This shaft turns a stirring head at 25 rpm and is all that the head hangs from. From the underside of the arm, upward, two bearings of 17 mm bore lie at 0 to 10 and 31 to 41 mm, and a bevel wheel of 17 mm bore with its shims fills 41 to 58.5 mm, driven by a 5 x 5 x 16 mm key, with a cover at 62.5 mm; downward, the shaft passes a fixed gear of 28 mm bore and joins the steel floor of a cup, bored 16 mm, from −33 to −44 mm. When the middle of a blade jams, it carries 31 N m of torque and about 80 N m of bending at height 0, greased inside but close to food, and 300 a year are required.

Bending in a jam decides the material and the shoulder. At height 0 the 17 mm section has a modulus of 482 mm³, so 80 N m make 166 MPa. With the torque that is about 175 MPa, against some 205 for stainless steel 304. The margin is thin, and a jam at a blade's inner end could exceed it, so the motor's limit is to be set by test. 304 welds well to the cup and doesn't rust near food.

The shaft is turned from bar between chuck and tailstock. The journal is 17.01 mm, for a light press in both bearings. Below it a 22 mm neck gives the lower inner ring a shoulder, and clears the fixed gear by 3 mm all round. The corner between neck and journal lies right at height 0, where repeated jams could start a crack in a sharp one. So it has a radius of 0.3 mm, and no more, as the rounded edge of the bearing's inner ring clears only that. The bending stress still more than doubles in so small a radius, so after many jams this is the place to look for cracks.

The foot, 16.02 mm, presses into the cup's floor up to that neck, which squares it before welding. At the top are a milled key seat, 16 x 5 mm and 3 mm deep, and a circlip groove at 58.5 mm that holds the wheel.

The model, in CadQuery:

```python
"""Spindle."""

import cadquery as cq

JOURNAL_PRESS = 0.01
HEAD_H = 44
HEAD_FLOOR = 11
SPINDLE_D, SPINDLE_NECK, SPINDLE_FOOT = 17, 22, 16
SPINDLE_ROOT = 0.3  # radius between neck and journal; the edge of the bearing's inner ring clears no more
HOUSING_H = 41
WHEEL_TOP = 58.5

KEY_W, KEY_DEEP = 5, 3  # DIN 6885: width, depth in the shaft
CIRCLIP_GROOVE, CIRCLIP_T = 16.2, 1  # DIN 471: groove, thickness

SPINDLE_JOURNAL = SPINDLE_D + JOURNAL_PRESS
CUP_FLOOR = HEAD_FLOOR - HEAD_H
SPINDLE_KEY = ((HOUSING_H + WHEEL_TOP) / 2, 16)

foot_r = (SPINDLE_FOOT + 0.02) / 2
neck_r = SPINDLE_NECK / 2
journal_r = SPINDLE_JOURNAL / 2
groove_r = CIRCLIP_GROOVE / 2
groove_top = WHEEL_TOP + CIRCLIP_T + 0.1
top = WHEEL_TOP + 2.8

spindle = (
    cq.Workplane("XZ")
    .moveTo(0, -HEAD_H)
    .lineTo(foot_r - 0.8, -HEAD_H)
    .lineTo(foot_r, -HEAD_H + 0.8)
    .lineTo(foot_r, CUP_FLOOR)
    .lineTo(neck_r - 0.3, CUP_FLOOR)
    .lineTo(neck_r, CUP_FLOOR + 0.3)
    .lineTo(neck_r, -0.3)
    .lineTo(neck_r - 0.3, 0)
    .lineTo(journal_r + SPINDLE_ROOT, 0)
    .tangentArcPoint((journal_r, SPINDLE_ROOT), relative=False)
    .lineTo(journal_r, WHEEL_TOP)
    .lineTo(groove_r, WHEEL_TOP)
    .lineTo(groove_r, groove_top)
    .lineTo(journal_r, groove_top)
    .lineTo(journal_r, top - 0.5)
    .lineTo(journal_r - 0.5, top)
    .lineTo(0, top)
    .close()
    .revolve(360, (0, 0, 0), (0, 1, 0))
)

key_z, key_length = SPINDLE_KEY
key_seat = (
    cq.Workplane("YZ", origin=(SPINDLE_D / 2 - KEY_DEEP, 0, key_z))
    .slot2D(key_length, KEY_W, 90)
    .extrude(KEY_DEEP + 1)
)

result = spindle.cut(key_seat)
```
